This part stores a steel tape and houses the spring that winds it up. Datum: its axis, z from the face towards a fixed mounting plate. Two a year.

- It turns on an 8 mm arbor.
- Tape: 19 mm wide when flat, 0.3 thick, wound at a radius of about 22.5; its inner end is a tongue 12 mm wide, at z 8.2 to 20.2, rolled to an eye of 2.6 mm.
- Spiral spring: 12 mm wide; needs a barrel of radius 16; outer eye 2.6 mm. A separate lid, held by two 2.2 mm tapping screws, closes that end.
- Ring magnet 16 × 12 × 3, flush with z 0, read by a sensor beside it that reaches 2.2 mm in, out to radius 19.
- End stop: a loose finger, 3 thick and 4 wide, turns on this part at z 3.2 to 6.2, bore 13.4, reaching radius 19. A fixed 5 mm pin at radius 12.5 ends at z 6. This part must carry the finger against the pin. From end to end the tape runs 250 mm, which turns this part by about 630°.
- A tug of 150 N on the tape, with over two turns left on.
- Other parts begin at radius 24.6.

Two rooms lie back to back. On the plate's side, a recess of radius 19.5 and depth 6.4 mm takes sensor, finger and pin round a stepped hub, which carries magnet and finger. On the other side, a barrel of radius 16 holds the spring. A web of 1.6 mm parts them. Printed PETG gives both rooms in one piece, solid throughout and standing on its flange. The recess's roof and the lug's underside then need support, which comes out through the open face; the roof is scraped clean after it, since the finger has only 0.2 mm of room there.

The lug that carries the finger starts 3 mm deep, so it passes over the sensor. The pin leaves the finger 318° and the lug leaves it 330°, so the drum can turn by 648°, and the tape needs 630°. A tug is 150 × 22.5 = 3.4 N m, or 193 N at the lug. On 3 × 3 mm of contact that is 21 MPa, which PETG bears.

The tape winds on a radius of 21.6 between a 1.6 mm flange and the lid, 19.8 mm apart. The eyes of tape and spring drop into keyholes with slots of 0.8 mm, so neither strip needs a rivet. At a friction of 0.15, the 2.26 turns left on the drum at the end stop cut the tug to about 18 N at the tape's eye.

The model, in FreeCAD:

```python
"""Reel drum."""

import math
import FreeCAD as App
import Part
from FreeCAD import Vector

REACH_OUT = 34  # the tape's travel from the place modelled here to the end stop
PLAY = 0.3
LEAD_IN = 0.4
COIL_R = 22.5
DRUM_R = 21.6
REEL_R = 24
REEL_SIDE = 1.6
REEL_GAP = 19.8
BARREL_R = 16
BARREL_FLOOR = 8
REEL_SCREW_PILOT = 1.7
EYE_AT, EYE_HOLE, HOOK_W = (BARREL_R + DRUM_R) / 2, 3, 0.8  # keyholes under the lid for the rolled eyes of spring and tape; the turns leave the tape's 18 N of a tug
ARBOR_D = 8
RECESS_R, RECESS_DEEP, REEL_HUB_D, LUG_R, LUG_ARC = 19.5, 6.4, 13, 16, 30  # the arc lies between the finger's two places at the lug
FINGER_W = 4
STOP_PIN_D = 5
STOP_PIN_R = 12.5
FINGER_TURN = 90 + math.degrees(math.asin((FINGER_W + STOP_PIN_D) / 2 / STOP_PIN_R))  # it lies against the pin
LUG_TURN = FINGER_TURN + math.degrees(REACH_OUT / COIL_R)
MAGNET_BORE = 12
MAGNET_T = 3
GLUE_GAP = 0.1
REEL_SCREWS = [(0, side * EYE_AT) for side in (-1, 1)]


def rim(part, diameter, z):
    """The round edge of that size at that height."""
    return [e for e in part.Edges if isinstance(e.Curve, Part.Circle) and abs(e.Curve.Radius - diameter / 2) < 0.01 and abs(e.Curve.Center.z - z) < 0.01]


top, finger = REEL_SIDE + REEL_GAP, MAGNET_T
drum = Part.makeCylinder(REEL_R, REEL_SIDE).fuse(Part.makeCylinder(DRUM_R, top))

# the recess for stop and sensor, round a hub that carries the finger and the magnet
drum = drum.cut(Part.makeCylinder(RECESS_R, RECESS_DEEP))
hub = Part.makeCylinder((MAGNET_BORE - GLUE_GAP) / 2, RECESS_DEEP)
hub = hub.fuse(Part.makeCylinder(REEL_HUB_D / 2, RECESS_DEEP - finger, Vector(0, 0, finger)))

# the lug: each flank lies flat on the finger
flanks = [[App.Rotation(Vector(0, 0, 1), turn).multVec(Vector(r, side * FINGER_W / 2, finger)) for r in (LUG_R, RECESS_R + 1)] for side, turn in ((1, LUG_TURN), (-1, LUG_TURN + LUG_ARC))]
corners = flanks[0] + flanks[1][::-1]
lug = Part.Face(Part.makePolygon(corners + corners[:1])).extrude(Vector(0, 0, RECESS_DEEP - finger))

drum = drum.multiFuse([hub, lug]).removeSplitter()
drum = drum.cut(Part.makeCylinder((ARBOR_D + PLAY) / 2, top))

# the spring's barrel, and the keyholes: the spring's opens inward, the tape's outward
deep = top - BARREL_FLOOR
drum = drum.cut(Part.makeCylinder(BARREL_R, deep, Vector(0, 0, BARREL_FLOOR)))
for x in (EYE_AT, -EYE_AT):
    eye = Part.makeCylinder(EYE_HOLE / 2, deep, Vector(x, 0, BARREL_FLOOR))
    slot = Part.makeBox(DRUM_R - BARREL_R, HOOK_W, deep, Vector(x - (DRUM_R - BARREL_R), -HOOK_W / 2, BARREL_FLOOR))
    drum = drum.cut(eye.fuse(slot))

for x, y in REEL_SCREWS:
    drum = drum.cut(Part.makeCylinder(REEL_SCREW_PILOT / 2, 6, Vector(x, y, top - 6)))
drum = drum.removeSplitter()
drum = drum.makeChamfer(LEAD_IN, rim(drum, ARBOR_D + PLAY, 0) + rim(drum, MAGNET_BORE - GLUE_GAP, 0))

result = drum
Part.show(result)
```
